A small pointer on the front of an outdoor switchgear box shows whether the closing spring is charged. Its 12 mm shaft turns in a bronze bush, 14 mm outside and 10 mm long. This part holds that bush in the box's front wall.

- Wall: 2.5 mm steel sheet with a 20.2 mm hole.
- Measured from the wall's outer face, the shaft's collar stands 5.2 mm outside and its clip 5.7 mm inside. The shaft needs some end play between them, at most 0.5 mm.
- Another boss, 42 mm across, is centred 46 mm away.
- The shaft turns by 40° under a light spring.
- No rain may pass between this part and the wall; the box is IP54.
- Quantity: 600 a year.

A 10 mm bush can't sit in 2.5 mm sheet, so the wall needs a thicker seat. This is a boss turned from S235 bar, which welds readily to the steel wall.

A spigot 20 mm across and 5.5 mm long centres it in the 20.2 mm hole. Outside, a flange 26 mm across and 5 mm thick overlaps the hole by 2.9 mm all round, and a weld round it keeps the rain out. The neighbouring boss is still 12 mm away.

The whole length is 10.5 mm. That houses the full bush and leaves the shaft 0.4 mm between collar and clip.

The 14 mm bore is first drilled 1 mm small, then bored and reamed in the welded box, because the weld's heat would distort a finished press seat. Chamfers of 0.5 mm at its mouths lead the bush in.

CAD program (FreeCAD, mm):

```python
"""Pointer boss."""

import FreeCAD as App
import Part
from FreeCAD import Vector

EDGE = 0.5
BOX_D = 225
FRONT = -BOX_D / 2
BUSH_SPIGOT = 20
WALL_BOSS_H = 5
POINTER_BOSS_D = 26
FLAG_BUSH = (14, 10)
BUSH_IN = FRONT + 5.5


def contour(points):
    """Half the section of a round piece, as (radius, z)."""
    corners = [Vector(r, 0, z) for r, z in points]
    return Part.Face(Part.makePolygon(corners + corners[:1]))


start = FRONT - BUSH_IN
bore_r = FLAG_BUSH[0] / 2
spigot_r = BUSH_SPIGOT / 2
boss_r = POINTER_BOSS_D / 2

boss = contour([
    (bore_r + EDGE, start),
    (spigot_r - EDGE, start),
    (spigot_r, start + EDGE),
    (spigot_r, 0),
    (boss_r, 0),
    (boss_r, WALL_BOSS_H - EDGE),
    (boss_r - EDGE, WALL_BOSS_H),
    (bore_r + EDGE, WALL_BOSS_H),
    (bore_r, WALL_BOSS_H - EDGE),
    (bore_r, start + EDGE),
]).revolve(Vector(0, 0, 0), Vector(0, 0, 1), 360)

result = boss
Part.show(result)
```
